The floor of an indoor robot, one a year, lets 127 mm balls roll in over its front edge, ties two side plates together and carries a 0.57 kg battery. From the middle of its front edge (x across, y rearward, z up from the underside), the side plates' inner faces stand at x ±110, with M4 screws at z 17, y 55, 153, 220, 310. Tunnel walls at x ±66.5 have tabs of 3 x 20 mm at y 80 and 205. M4 screws from below hold a corner block, right or left (±91/25, ±101/19), that reaches x ±107 and y 37.6, battery tray (±40/223), battery stop (±20/325.3), and trackers (77.5/246, 77.5/266, -75.5/248, -95.5/248, 86/170, 86/202). Two 32 x 10 mm tracker wheels pass through, lengthwise at 94.5/256 and crosswise at -85.5/265. M3 screws hold a reel (-86/318, -86/338). A 20 mm strap rounds the 113.5 mm wide battery at y 274; a cable tie rounds a 10 mm plug at 85/333. Room ends at y 356.

The side plates need something upright to screw to, and the balls need a flat, thin entrance. One sheet gives both: 2 mm 5052-H32, laser-cut, with a flange bent up along each side. This alloy takes a 2 mm inside radius, where hard 6061 would risk cracking.

The flanges are 24 mm high and take clinch nuts in 5.4 mm holes, so the side plates' screws go in from outside with no loose nuts.

The flanges start at y 40. A corner block reaches x 107, but between flanges the sheet is flat only to x 106, so in the mouth the sheet stays a plain lip 215 mm wide. Small reliefs separate lip and bends. Behind the flanges a flat tail, 196 mm wide, runs to y 344 under the battery stop and reel.

Slots for the tunnel's tabs have 0.3 mm of play and locate the walls. The wheel slots are 12 x 33 mm, 1 mm clear at each side of the wheel.

CAD program (CadQuery, mm):

```python
"""Floor."""

import cadquery as cq

LEFT, RIGHT = -1, 1
SIDES = (LEFT, RIGHT)
M3_CLEAR, M4_CLEAR = 3.4, 4.5
CLINCH_HOLE = 5.4
TIE_T = 1.1
PLATE, SHEET, BEND_R = 3, 2, 2
INNER = 110  # inside face of the inner plates
KEEL = 8  # underside of the floor, above the ground; FLOOR_FLANGE and the heights in FLOOR_SCREWS count from the ground too
FLOOR_END, FLOOR_FLANGE, FLANGE_FROM, FLOOR_TAIL = 322, 32, 40, (196, 22)
FLOOR_SCREWS = [(y, 25) for y in (55, 153, 220, 310)]
FUNNEL_SCREWS = [(91, 25), (101, 19)]  # x, y
BATTERY, BATTERY_Y = (113.5, 90.5, 23), 274  # REV slim pack
STRAP_W = 20
STOP_SIZE = (60, 11, 11)  # the battery is lifted over it
STOP_Y = BATTERY_Y + (BATTERY[1] + STOP_SIZE[1]) / 2 + 0.5
STOP_SCREWS = [(x, STOP_Y) for x in (-20, 20)]
TRAY_SCREWS = [(x, BATTERY_Y - 51) for x in (-40, 40)]
COUPLING, COUPLING_AT = (20, 10.2, 5.2), (80, 333)  # a mated pair of XT30; the robot's half is tied to the floor
COUPLING_TIE_X = COUPLING_AT[0] + COUPLING[0] / 4
POD_X = 85.5
POD_Y = 256
POD_HOLES = [(-8, -10), (-8, 10)]
POD_WHEEL = 9  # along the pod's axle
TRACKER_AT, TRACKER_HOLES = (86, 186), [(0, -16), (0, 16)]
TUNNEL = 65  # inside face of the tunnel plates
TUNNEL_TABS, TAB_L = (80, 205), 20
REEL_AT = (-86, 328)
REEL_SCREWS = (-10, 10)
REEL_HOLES = [(REEL_AT[0], REEL_AT[1] + y) for y in REEL_SCREWS]


def channel(depth, length):
    """A sheet bent to a U between the inner plates: its underside on z = 0, running from y = 0."""
    inside = (
        cq.Workplane("XY", origin=(0, 0, SHEET))
        .box(2 * (INNER - SHEET), length, depth, centered=(True, False, False))
        .edges("|Y and <Z")
        .fillet(BEND_R)
    )
    return (
        cq.Workplane("XY")
        .box(2 * INNER, length, depth, centered=(True, False, False))
        .edges("|Y and <Z")
        .fillet(BEND_R + SHEET)
        .cut(inside)
    )


def pod_points(side, points):
    """Places on a tracking pod, on the floor: the right one rolls forward, the left one sideways."""
    return [(POD_X + x, POD_Y + y) if side == RIGHT else (-POD_X - y, POD_Y + x) for x, y in points]


def slots(points, width, length):
    """Slots with rounded corners, as deep as the sheet."""
    return (
        cq.Workplane("XY")
        .pushPoints(points)
        .box(width, length, SHEET, centered=(True, True, False))
        .edges("|Z")
        .fillet(1)
    )


def floor_cutouts():
    m4_holes = [
        *[(s * x, y) for s in SIDES for x, y in FUNNEL_SCREWS],
        *TRAY_SCREWS,
        *STOP_SCREWS,
        *[p for s in SIDES for p in pod_points(s, POD_HOLES)],
        *[(TRACKER_AT[0] + x, TRACKER_AT[1] + y) for x, y in TRACKER_HOLES],
        *[(COUPLING_TIE_X, COUPLING_AT[1] + s * (COUPLING[1] + TIE_T) / 2) for s in SIDES],
    ]
    cut = (
        cq.Workplane("XY")
        .pushPoints(m4_holes)
        .circle(M4_CLEAR / 2)
        .extrude(SHEET)
        .pushPoints(REEL_HOLES)
        .circle(M3_CLEAR / 2)
        .extrude(SHEET)
        .pushPoints([(s * (TUNNEL + PLATE / 2), y) for s in SIDES for y in TUNNEL_TABS])  # for the tunnel's tabs
        .rect(PLATE + 0.3, TAB_L + 0.3)
        .extrude(SHEET)
        .union(slots([(s * (BATTERY[0] / 2 + 1.5), BATTERY_Y) for s in SIDES], 4, STRAP_W + 2))  # for the battery strap
    )
    for side in SIDES:
        size = (12, 33) if side == RIGHT else (33, 12)
        cut = cut.union(slots(pod_points(side, [(POD_WHEEL, 0)]), *size))
    return cut


def floor_lip():
    """The flat parts beyond the flanges: in the mouth, and behind the battery."""
    tail = cq.Workplane("XY", origin=(0, FLOOR_END, 0)).box(*FLOOR_TAIL, SHEET, centered=(True, False, False))
    return (
        cq.Workplane("XY")
        .box(2 * INNER - 5, FLANGE_FROM, SHEET, centered=(True, False, False))
        .pushPoints([(s * INNER, FLANGE_FROM) for s in SIDES])  # bend reliefs
        .rect(12, 6)
        .cutThruAll()
        .union(tail)
    )


lip, flanges, cut = floor_lip(), channel(FLOOR_FLANGE - KEEL, FLOOR_END - FLANGE_FROM), floor_cutouts()
screws = (
    cq.Workplane("YZ")
    .pushPoints([(y, z - KEEL) for y, z in FLOOR_SCREWS])
    .circle(CLINCH_HOLE / 2)
    .extrude(INNER, both=True)
)
floor = lip.union(flanges.translate((0, FLANGE_FROM, 0))).cut(cut).cut(screws)

result = floor
```
